This door closes a filter room under up to 10 kPa of suction. Sizes are in mm: heights from the module's foot, sideways from the centreline, forward from the door frame.
- Opening: 314 wide, heights 20 to 276. Its lip stands 14 forward and should squeeze the door's 6 mm gasket to 4.
- Hinge axis: 174 left, 9 forward; 5 mm pins enter from below. Fixed blocks fill heights 8 to 30 and 252 to 274. Swing 110°.
- Stay: a 6 mm pin rises through the top edge, 64 left, 9 forward.
- Latch: 22 mm body with 20 mm flats, 139 right, height 148.
- Sensor: 167 right, height 267, its face 16.8 forward; it senses steel 1.2 away and must not be struck.
- A curved fence of 90 mm radius is carried behind the door, centred at height 40.

The body is 360 wide; neighbouring doors leave heights -4 to 297. 600 a year.

Suction sets the sheet. As a plate over the 314 x 256 mm opening, 2 mm DC01 sees 0.39 x 0.01 x 256² / 2² = 64 MPa. At 1.5 mm it would be 114 MPa, close to the 140 at which this soft steel may yield.

The door is a pan of 360 x 291 x 17 mm, laser cut and folded, welded at the corners and powder coated. Its rim stops 3 mm from the frame. On the latch side, two toes 30 mm wide reach 2.5 mm further. They land after 0.5 mm of travel, before the door can crush the gasket or use up the sensor's 1.2 mm.

Two notches in the hinge-side rim, 24 mm high and 6 mm deep, let it swing past the hinge blocks. The lower rim has a 5.5 mm hole to admit the hinge pins, and the upper one a 6.3 mm hole for the stay. The latch hole has two flats, 20.2 mm apart, so the body can't turn with the key.

The part in OpenSCAD (millimetres):

```openscad
// Middle door. x runs to the right from the centreline, y up from the module's foot, z forward.
// The outer face lies on z = 0, which is 20 in front of the door frame.

$fn = 96;

WALL = 2;  // shells and doors bear 10 kPa
CORNER_GAP = 0.2;  // between the flanges of a pan
PIN_CLEAR = 5.5;  // ISO 273 clearance hole for the 5 mm hinge pin
WIDTH = 360;
DEPTH = 395;
MIDDLE_H = 296;
REAR = -205;
FRONT = REAR + DEPTH;
SIDE = WIDTH / 2;
INSIDE = SIDE - WALL;
DOOR_GAP = 3;
DOOR_DEPTH = 17;
DOOR_FOOT = 1;
DOOR_LIFT = 5;
DOOR_FACE = FRONT + DOOR_GAP + DOOR_DEPTH;
TOE_W = 30;  // two toes on each door's rim bear the suction, and spare gasket and sensor
TOE_GAP = 0.5;
top = MIDDLE_H + DOOR_FOOT - DOOR_LIFT;
LATCH_HEIGHTS = [148];
PIVOT = [FRONT + 9, -SIDE + 6];
HINGE_H = 22;
HINGE_SHELVES = [30, top - 18];
LATCH_Y = 139;
LATCH_D = 22;
LATCH_FLATS = 20;
STAY_AT = 110;
STAY_PLAY = 0.3;
STAY_PIN_D = 6;
eps = 0.01;

// A rectangle standing on the x axis, with its lower corners rounded.
module round_bottomed(width, height, r) {
    hull() {
        for (x = [-1, 1] * (width / 2 - r))
            translate([x, r]) circle(r);
        translate([-width / 2, r]) square([width, height - r]);
    }
}

// A U section by its outside sizes, standing on its base.
module channel(width, height, t) {
    difference() {
        round_bottomed(width, height, 2 * t);
        translate([0, t]) round_bottomed(width - 2 * t, height, t);
    }
}

// A tray with four folded walls; those along x cover the ends of the others.
module pan(length, width, height, t) {
    rotate([90, 0, 0])
        linear_extrude(width - 4 * t, center = true) channel(length, height, t);
    rotate([90, 0, 90])
        linear_extrude(length - 4 * t, center = true) channel(width, height, t);
    translate([0, 0, 2 * t])
        linear_extrude(height - 2 * t) {
            for (y = [-1, 1] * (width - t) / 2)
                translate([0, y]) square([length, t], center = true);
            for (x = [-1, 1] * (length - t) / 2)
                translate([x, 0]) square([t, width - 2 * (t + CORNER_GAP)], center = true);
        }
}

// A hole along y through a wall that starts at y.
module wall_hole(x, y, z, d) {
    translate([x, y - eps, z])
        rotate([-90, 0, 0]) cylinder(d = d, h = WALL + 2 * eps);
}

difference() {
    union() {
        translate([0, (DOOR_FOOT + top) / 2, 0])
            rotate([0, 180, 0]) pan(WIDTH, top - DOOR_FOOT, DOOR_DEPTH, WALL);

        // toes
        for (y = [DOOR_FOOT, top - WALL])
            translate([LATCH_Y - TOE_W / 2, y, -DOOR_DEPTH - DOOR_GAP + TOE_GAP])
                cube([TOE_W, WALL, DOOR_GAP - TOE_GAP + 1]);
    }

    // the rim swings past the hinge blocks
    for (shelf = HINGE_SHELVES)
        translate([-SIDE - eps, shelf - HINGE_H - 1, -DOOR_DEPTH - eps])
            cube([SIDE - INSIDE + 2 * eps, HINGE_H + 2, PIVOT[0] - FRONT - DOOR_GAP + eps]);

    // hole for the stay
    wall_hole(PIVOT[1] + STAY_AT, top - WALL, PIVOT[0] - DOOR_FACE, STAY_PIN_D + STAY_PLAY);

    // way in for the hinge pin
    wall_hole(PIVOT[1], DOOR_FOOT, PIVOT[0] - DOOR_FACE, PIN_CLEAR);

    // double-D hole for the latch's 22 mm body
    for (y = LATCH_HEIGHTS)
        translate([LATCH_Y, y, -WALL - eps])
            linear_extrude(WALL + 2 * eps)
                intersection() {
                    circle(d = LATCH_D + 0.2);
                    square([LATCH_FLATS + 0.2, 2 * LATCH_D], center = true);
                }
}
```
